- Outer half of a small collar on a drone's landing leg; the inner half carries a corner of the battery tray.
- Leg: 16 mm carbon tube with a 1 mm wall, which must not be dented or drilled.
- Inner half: its lower end is square to the leg and its top slopes, so it grips 9.5 mm of the leg's length at its face and 12.3 mm at its back. It has M2.5 threads 11 mm to each side of the leg's axis, 5.5 mm above the lower end, and its face lies 0.2 mm inside that axis.
- Together they must hold 18 N along the leg by grip alone.
- Screwdriver access is from outside the leg.
- 1,200 a year, seen by the customer, used outdoors.

The cap only has to press evenly on the tube, so it is a plain half ring: 16 mm bore, 19 mm outside, 11 mm long with the screws half way along, so that its lower end lies flush with its partner's. A bore of the tube's own size spreads the pressure and spares the thin carbon wall.

Its face also stops 0.2 mm short of the axis. The 0.4 mm gap between the halves means the screws tighten on the leg and not on each other.

On each side a round-ended lug, 5 mm high, carries a 2.7 mm hole. The lug's outer face is flat, 4 mm from the axis, and gives the screw heads a square seat facing outward. I mill it from 6061-T6 bar and anodise it black, for looks and weather.

CAD program (FreeCAD, mm):

```python
"""Tray cap."""

import FreeCAD as App
import Part
from FreeCAD import Vector

M25_CLEAR = 2.7
CLAMP_GAP = 0.4  # between the two sides of every tube clamp
LEG_D = 16
COLLAR_D = 19
LUG_Y = 11
LUG_D = 5
LUG_SEAT = 4
TRAY_CLAMP_L = 11
SEAM = CLAMP_GAP / 2
length = TRAY_CLAMP_L


def upright_cylinder(radius):
    """Cylinder on the tube axis, with its seam line on the -x side."""
    cylinder = Part.makeCylinder(radius, length, Vector(0, 0, -length / 2))
    return cylinder.rotated(Vector(0, 0, 0), Vector(0, 0, 1), 180)


cap = upright_cylinder(COLLAR_D / 2)

r = LUG_D / 2
slot = Part.Wire([
    Part.LineSegment(Vector(0, -LUG_Y, -r), Vector(0, LUG_Y, -r)).toShape(),
    Part.Arc(Vector(0, LUG_Y, -r), Vector(0, LUG_Y + r, 0), Vector(0, LUG_Y, r)).toShape(),
    Part.LineSegment(Vector(0, LUG_Y, r), Vector(0, -LUG_Y, r)).toShape(),
    Part.Arc(Vector(0, -LUG_Y, r), Vector(0, -LUG_Y - r, 0), Vector(0, -LUG_Y, -r)).toShape(),
])
cap = cap.fuse(Part.Face(slot).extrude(Vector(LUG_SEAT, 0, 0)))

half_space = Part.makeBox(COLLAR_D, 2 * COLLAR_D, 2 * length, Vector(SEAM, -COLLAR_D, -length))
cap = cap.common(half_space)

cap = cap.cut(upright_cylinder(LEG_D / 2))
for y in (LUG_Y, -LUG_Y):
    cap = cap.cut(Part.makeCylinder(M25_CLEAR / 2, COLLAR_D / 2, Vector(0, y, 0), Vector(1, 0, 0)))

result = cap.removeSplitter()
Part.show(result)
```
